In a plasma etcher, a 140 mm stem rises 90 mm through the floor of the vacuum chamber inside an edge-welded 316L bellows, 185 mm outside and 150 mm inside. This part joins the bellows' lower end to the floor, with air inside and vacuum outside. Everything is centred on the stem's axis. The floor has a 146 mm hole, and six M6 × 30 screws on a 164 mm circle come up from below, reaching 8 mm above its surface. An O-ring of 3.53 mm cord, 186 mm mean diameter, seals on the flat floor. Air lifts the part with about 520 N. The chamber bore is 360 mm. Thirty a year are needed, vacuum clean.

The bellows is welded on, so I use the same 316L and turn the flange from a rolled ring. Its bore matches the bellows' 150 mm, which leaves the stem 5 mm all round. With the floor's 146 mm, the bellows' end leaf, a fraction of a millimetre thick, would lie on solid steel 2 mm back from the edge, and the steel would draw off the heat. So the leaf's edge is flush with the bore, and a groove 2 mm high and 3 mm deep is turned into the bore 0.5 mm below the top face, which leaves a thin lip to melt together with that edge. The groove stops 1.5 mm short of the screws' drillings.

The screws stand inside the seal, on the air side, so their threads cannot trap gas in the vacuum. They must not break through beside the bellows either. In a 14 mm thick flange the M6 threads run 9.5 mm deep and their drillings 11.5 mm, leaving 2.5 mm closed, or 1 mm over the tip of the drill's point. The 520 N of lift is under 90 N a screw, so six are ample, and their main work is to squeeze the ring evenly.

The O-ring's groove lies in the underside, 2.7 mm deep, which squeezes the cord by 24%. It ends at a radius of 96 mm, and an outside diameter of 200 mm leaves a 4 mm rim beyond it. The groove is turned as well, and the threads are tapped afterwards.

The model, in OpenSCAD:

```openscad
// Lower bellows flange.

$fn = 240;

eps = 0.01;
CORE = 5;  // M6 tap drill
CORD = 3.53;
GROOVE = [4.8, 2.7];  // width and depth for 24% squeeze
BELLOWS_BORE = 150;
WELD_LIP = 0.5;  // melts together with the edge of the bellows' end leaf
WELD_GROOVE = [2, 3];  // height and depth, under the lip
LOWER_CIRCLE = 164;
LOWER_SEAL = 186;
LOWER_FLANGE_T = 14;

// A hole that goes up from z = 0.
module drill(d, depth) {
    translate([0, 0, -eps])
        cylinder(d = d, h = depth + eps);
}

// Blind tapped hole: the thread's major diameter to depth, the tap drill to core.
module tap(m, depth, core) {
    drill(m, depth);
    drill(CORE, core);
}

// The ring, d across at its middle, lies against the groove's inner wall.
module groove(d) {
    r = (d - CORD) / 2;
    rotate_extrude()
        translate([r, -eps])
            square([GROOVE[0], GROOVE[1] + eps]);
}

difference() {
    cylinder(d = LOWER_SEAL + 14, h = LOWER_FLANGE_T);
    translate([0, 0, -eps])
        cylinder(d = BELLOWS_BORE, h = LOWER_FLANGE_T + 2 * eps);
    translate([0, 0, LOWER_FLANGE_T - WELD_LIP - WELD_GROOVE[0]])
        cylinder(d = BELLOWS_BORE + 2 * WELD_GROOVE[1], h = WELD_GROOVE[0]);
    groove(LOWER_SEAL);
    for (k = [0 : 5])
        rotate([0, 0, 60 * k])
            translate([LOWER_CIRCLE / 2, 0, 0])
                tap(6, 9.5, 11.5);
}
```
